This plate is the stiff core of a 30 kg walking robot's foot, between the ankle block and a rubber sole. The origin is under the ankle axis, y points to the heel, and the top face is the datum.

- The ankle block stands on top, from x = -25 to 25 and y = -24 to 51.5. Its four M4 × 12 screws come from above at (±19, -18) and (±19, 28), through a 7 mm base.
- A plastic shoe sits on top. Four 2.9 mm screws reach it from below at (±26, -80) and (±26, 76).
- The plate lies in a rubber tray 94.2 mm wide, from y = -119.1 to 98.1, with corner radii of 43.1 at the toe and 33.1 at the heel, and is bonded there.
- At the ankle's peak of 72 N m, the floor pushes up with 720 N at y = -100.
- Keep it light: it swings at the end of the leg.
- Dry indoor use; 600 a year.

The toe load decides this plate. It is milled from 7075-T6, 6 mm thick, and anodised. The outline is 94 × 217 mm, which leaves 0.1 mm all round in the tray for the bond.

Six pockets, 4 mm deep and open at the top, take out mass and leave a 2 mm floor, so the sole is bonded to a face that only screw holes break. None lies under the ankle block: the side pockets start at x = 28, 3 mm outside it.

The weakest section runs through the two front pockets, where an 8 mm middle rib and two 9 mm edges stand on the floor. There 720 N acts on a lever of about 61 mm, 44 N m in all, and gives about 220 MPa. That is under half of the alloy's yield.

The ankle screws thread straight into the plate and have 5 mm of engagement. The shoe screws pass through 3.4 mm holes in solid metal between the pockets.

The part in build123d (millimetres):

```python
"""Foot plate. z = 0 is the ankle axis, so the top face lies at z = -31 and the underside at z = -37."""

import math
from build123d import *

SOLE_DROP = 42
CLEAR = {2: 2.4, 2.5: 2.9, 3: 3.4, 4: 4.5, 5: 5.5, 6: 6.6}  # ISO 273
FOOT_W = 100
TOE_Y = -122
HEEL_Y = 101
SOLE_T = 5
FOOT_T = 6
SEAT_Z = SOLE_T + FOOT_T - SOLE_DROP
SEAT_SCREWS = [(x, y) for x in (-19, 19) for y in (-18, 28)]
SHOE_SCREWS = [(x, y) for x in (-26, 26) for y in (-80, 76)]
X, Y, Z = Vector(1, 0, 0), Vector(0, 1, 0), Vector(0, 0, 1)
ACROSS = {"x": (Plane.YZ, X), "y": (Plane.XZ, Y), "z": (Plane.XY, Z)}
CUT = Mode.SUBTRACT
FAR = 500


def disc(d, at=(0, 0)):
    return Pos(*at) * Face(Wire.make_circle(d / 2))


def closed(arcs):
    """A face from arcs (start, middle, end) and corners (one point), joined by lines."""
    edges = []
    for this, following in zip(arcs, arcs[1:] + arcs[:1]):
        if len(this) == 3:
            edges.append(Edge.make_three_point_arc(*this))
        if (this[-1] - following[0]).length > 1e-6:
            edges.append(Edge.make_line(this[-1], following[0]))
    return Face(Wire(edges))


def outline(corners):
    """A polygon of (u, v) or (u, v, corner radius)."""
    points, arcs = [Vector(*c[:2]) for c in corners], []
    for k, corner in enumerate(corners):
        p, r = points[k], corner[2] if len(corner) > 2 else 0
        a, b = (points[k - 1] - p).normalized(), (points[(k + 1) % len(points)] - p).normalized()
        half = math.acos(max(-1, min(1, a.dot(b)))) / 2
        arcs.append([p + a * (r / math.tan(half)), p + (a + b).normalized() * (r / math.sin(half) - r), p + b * (r / math.tan(half))] if r else [p])
    return closed(arcs)


def slab(u0, u1, v0, v1, r=0):
    return outline([(u0, v0, r), (u1, v0, r), (u1, v1, r), (u0, v1, r)])


def prism(sketch, axis, a, b, mode=Mode.ADD):
    """Extrudes faces along an axis from a to b; they are drawn on the two other axes, in their order."""
    plane, way = ACROSS[axis]
    faces = sketch if isinstance(sketch, list) else [sketch]
    return extrude([Pos(way * min(a, b)) * (plane * f) for f in faces], amount=abs(b - a), dir=way, mode=mode)


def holes(axis, places, d, a, b):
    prism([disc(d, p) for p in places], axis, a, b, CUT)


def footprint(inset=0):
    half = FOOT_W / 2 - inset
    return outline([(-half, TOE_Y + inset, 46 - inset), (half, TOE_Y + inset, 46 - inset), (half, HEEL_Y - inset, 36 - inset), (-half, HEEL_Y - inset, 36 - inset)])


with BuildPart() as part:
    prism(footprint(3), "z", SEAT_Z - FOOT_T, SEAT_Z)
    pockets = [slab(s * 4, s * 38, -70, -32, 7) for s in (1, -1)] + [slab(-20, 20, -110, -88, 7), slab(-17, 17, 58, 90, 7)]
    prism(pockets + [slab(s * 28, s * 42, -24, 62, 6.5) for s in (1, -1)], "z", SEAT_Z - FOOT_T + 2, SEAT_Z, CUT)
    holes("z", SEAT_SCREWS, 4, -FAR, 0)
    holes("z", SHOE_SCREWS, CLEAR[3], -FAR, 0)

result = part.part
```
